A round steel pedestal carries a tray carousel on a plywood floor. This part joins the two.

- The pedestal's wall is a rolled steel shell, 380 mm outer radius, 4 mm thick, welded on top. It is open over 80°, from 195° to 275° anticlockwise from +x, which runs along the cross members; the thin cover screwed over this gap carries nothing.
- Floor: 25 mm plywood on steel cross members 45 mm wide. Measured from the pedestal's axis, their centres lie at y = -337.5, -41, +255.5 and +552.
- M10 bolts go through the plywood, with 30 mm washers and nuts below. They must miss the cross members and be reached from outside the shell.
- Pedestal and carousel weigh at least 210 kg. A person may lean 1,200 N on the carousel's rim, 1,100 mm from the axis.
- Water may drip on it.
- Nothing wider than 980 mm radius: a drip pan's rim stands there. The pan's floor, 1.5 mm of stainless steel, lies between the plywood and this part, and the bolts pass through it too.
- Ten a year.

Plywood needs a wide foot, and a thin shell needs a plate to stand on. A flat ring of 10 mm S235, cut by laser, does both; it is painted after welding. It is set on the pan in a bed of sealant, so that water in the pan doesn't reach the plywood through the bolt holes.

The ring runs from 320 to 450 mm radius, so the shell stands near the middle of its width and loads both sides. At 900 mm across it rests over three cross members.

Four 11 mm holes lie at 420 mm radius, at 45° to the members. Their y positions are ±297 mm, which is 18 and 19 mm from the nearest members' edges, enough for washers of 15 mm radius. They are also 40 mm outside the shell, with room for a spanner.

A person at the rim tips with 1,200 x (1.10 - 0.45) = 780 N m about the ring's edge. The weight resists with 2,060 x 0.45 = 927 N m, which is enough where the wall backs the ring.

Toward the middle of the wall's gap the ring can bend, and only the gap's ends surely bear, 0.45 x cos 40° = 0.345 m from the axis. There the person tips with 1,200 x (1.10 - 0.345) = 906 N m, and the weight resists with 2,060 x 0.345 = 711 N m. The bolts must hold the other 195 N m. The far one, 0.76 m from that line, does so with about 260 N, so they are lightly loaded, but all four must be fitted.

The part in CadQuery (millimetres):

```python
"""Foot ring."""

import cadquery as cq

FOOT_RING, FOOT_BOLT_R = (320, 450, 10), 420

inner_r, outer_r, length = FOOT_RING

result = (
    cq.Workplane("XY")
    .circle(outer_r)
    .circle(inner_r)
    .extrude(length)
    .faces(">Z")
    .workplane(origin=(0, 0, length))
    .polarArray(FOOT_BOLT_R, 45, 360, 4)
    .hole(11)
)
```
